Each glazed door of a cupboard has an upright at its free edge that carries the handle. Two doors per cupboard make 400 a year, and one part should serve both hands. Doors are 791 high and 20 thick.

Datum: x from the free edge, y from the front, z from half height. Rails at both ends have tenons 6 thick and 22 long, centred at y = 10, from 15 to 39 mm off the door's ends. A bar at z = 0 has a tenon 6 thick, 14 high and 10 long, also at y = 10.

Taped glass needs a seat from y = 11 to 15.4, 6 deep, between points 40 mm from the ends. The handle's M4 screw passes at x = 21.5, z = 0. Steel strikes, 30 × 12 × 1.2, lie on the rear face at both ends, centred on x = 21.5, with 2.5 × 12 screws 11.5 either side. The handle sees up to 28 N.

The strikes reach from 6.5 to 36.5 mm off the free edge, so I make the stile 40 mm wide. It is planed oak, sawn to 791 mm. Everything is symmetrical about half height, so turning the piece end for end changes a left door's stile into a right one's.

The inner edge is routed. The rail mortises are 6.2 mm wide and 22.5 mm deep, with round ends. They start 12.4 mm from the stile's ends, which keeps about 5 mm of wood between them and the strike screws. A groove 4.4 mm wide and 6 mm deep takes the taped glass.

The bar's mortise is only 10.5 mm deep. That leaves nearly 6 mm of wood before the 4.5 mm handle hole at the same height.

The handle hole and four strike pilots are drilled in a jig. The pilots stop 8 mm short of the front face.

The model, in OpenSCAD:

```openscad
// Glazed meeting stile.

$fn = 96;

HEIGHT = 1985;
BOARD_T = 20;
COUNTER_T = 22;
RAIL_Z = 578;  // underside of the drawer rails
POCKET_H = 98;  // opening for the drawers
NICHE_H = 352;
CROWN_H = 60;
COUNTER_RAIL_Z = RAIL_Z + BOARD_T + POCKET_H;
BASE_H = COUNTER_RAIL_Z + BOARD_T;
COUNTER_Z = BASE_H + COUNTER_T;
UPPER_Z = COUNTER_Z + NICHE_H + BOARD_T;
CROWN_Z = HEIGHT - CROWN_H;
TOP_Z = CROWN_Z - BOARD_T;
FIT = 0.2;  // room for glue
STRIKE_SCREW = [2.5, 12];
PULL_SCREW = [4, 30];
CATCH_X = 23;
STRIKE_W = 12;
STRIKE_T = 1.2;
STRIKE_HOLE_XS = [-11.5, 11.5];
DOOR_T = 20;
STILE_W = 40;
RAIL_W = 46;
GAP = 2;
MEETING_GAP = 3;  // room for four stiles to swell and for a door's edge to swing past
GLAZED_H = TOP_Z - UPPER_Z - 2 * GAP;
DOOR_TENON_T = 6;
DOOR_TENON_L = 22;
DOOR_TENON_ZS = [15, 39];  // set in, clear of the strikes' screws
MORTISE_SHORT = 1;  // the round ends of a mortise locate the tenon's corners
BAR_TENON_L = 10;
BAR_TENON_H = 14;
REBATE_Y = 11;
GLASS_T = 3;
GLASS_REBATE = 6;
TAPE_SQUEEZED = 0.7;
GLASS_Y = REBATE_Y + TAPE_SQUEEZED;
BEAD_Y = REBATE_Y + GLASS_T + 2 * TAPE_SQUEEZED;
KNOB_IN = CATCH_X - MEETING_GAP / 2;

height = GLAZED_H;
knob_z = 0;
eps = 0.01;

function span(size, middle = 0) = [middle - size / 2, middle + size / 2];

// Holes from the face at y = DOOR_T, at points in x and z.
module holes(points, d, depth) {
    for (p = points)
        translate([p[0], DOOR_T + eps, p[1]])
            rotate([90, 0, 0])
                cylinder(d = d, h = depth + eps);
}

// Pilot holes for a screw that first passes through so much.
module pilots(points, screw, through) {
    holes(points, round(0.7 * screw[0] * 10) / 10, screw[1] - through + 1);
}

// Upright slot with round ends, cut into the inner edge; length is overall.
module slot(y, z, length, width, depth) {
    translate([STILE_W - depth, y, z])
        rotate([90, 0, 90])
            linear_extrude(depth + eps)
                hull()
                    for (end = span(length - width))
                        translate([0, end])
                            circle(d = width);
}

// Outer edge at x = 0; mortises and the groove for glass in the inner edge.
module stile(height) {
    low = DOOR_TENON_ZS[0];
    high = DOOR_TENON_ZS[1];
    mortise_w = DOOR_TENON_T + FIT;
    groove_w = BEAD_Y - REBATE_Y;

    difference() {
        translate([0, 0, -height / 2])
            cube([STILE_W, DOOR_T, height]);

        for (z = span(height - low - high))
            slot(DOOR_T / 2, z, high - low - MORTISE_SHORT + mortise_w, mortise_w, DOOR_TENON_L + 0.5);

        slot(GLASS_Y + GLASS_T / 2, 0, height - 2 * (RAIL_W - GLASS_REBATE) + groove_w, groove_w, GLASS_REBATE);

        slot(DOOR_T / 2, 0, BAR_TENON_H - MORTISE_SHORT + mortise_w, mortise_w, BAR_TENON_L + 0.5);
    }
}

difference() {
    stile(height);
    holes([[KNOB_IN, knob_z]], PULL_SCREW[0] + 0.5, DOOR_T + eps);
    pilots([for (x = STRIKE_HOLE_XS, z = span(height - STRIKE_W)) [KNOB_IN + x, z]], STRIKE_SCREW, STRIKE_T);
}
```
